- Leads sound from a duct in a device's face to a microphone, and keeps out sound from inside the housing.
- One end bears on a mesh disc, 4.5 across, over a 2.2 hole in stiff film.
- The other end bears on a flat circuit board with a 0.5 hole, the microphone's port, on the same axis.
- Distance from mesh to board: 2.5 mm once the board is screwed down.
- It stands in a pocket with a round end 5.0 across.
- The board is thin, so the closing force should stay at a few newtons.
- Room air, 10 to 30 °C.
- Two per device: 6,000 a year.

A ring that is always squeezed seals both ends without glue, so the board can come off again. Silicone suits this, since it keeps its spring for years; I take a soft grade, 30 Shore A.

The ring is 3 mm thick and closes to 2.5, a squeeze of 17%. With a stiffness near 1.1 MPa over 14.9 mm², that is about 3 N, which the board bears easily.

The outside is 4.6, so it drops into the 5.0 pocket with 0.2 to spare at the walls. The bore is 1.5. It stays open round the 0.5 port even if the ring sits 0.2 off centre, and still leaves a wall of 1.55 that does not buckle.

It has the same section all the way through, so it is sliced in 3 mm lengths, with square ends, from silicone tube extruded to 4.6 outside and 1.5 inside, and needs no mould. Die-cutting from sheet would not do: the bore is only half as wide as the sheet would be thick, and rubber this soft gives under the cutter, which leaves the bore and the rim waisted.

The model, in FreeCAD:

```python
"""Microphone gasket."""

import FreeCAD as App
import Part
from FreeCAD import Vector

MIC_GASKET_D, MIC_GASKET_BORE, MIC_GASKET_T = 4.6, 1.5, 3

gasket = Part.makeCylinder(MIC_GASKET_D / 2, MIC_GASKET_T)
bore = Part.makeCylinder(MIC_GASKET_BORE / 2, MIC_GASKET_T + 2, Vector(0, 0, -1))

result = gasket.cut(bore)
Part.show(result)
```
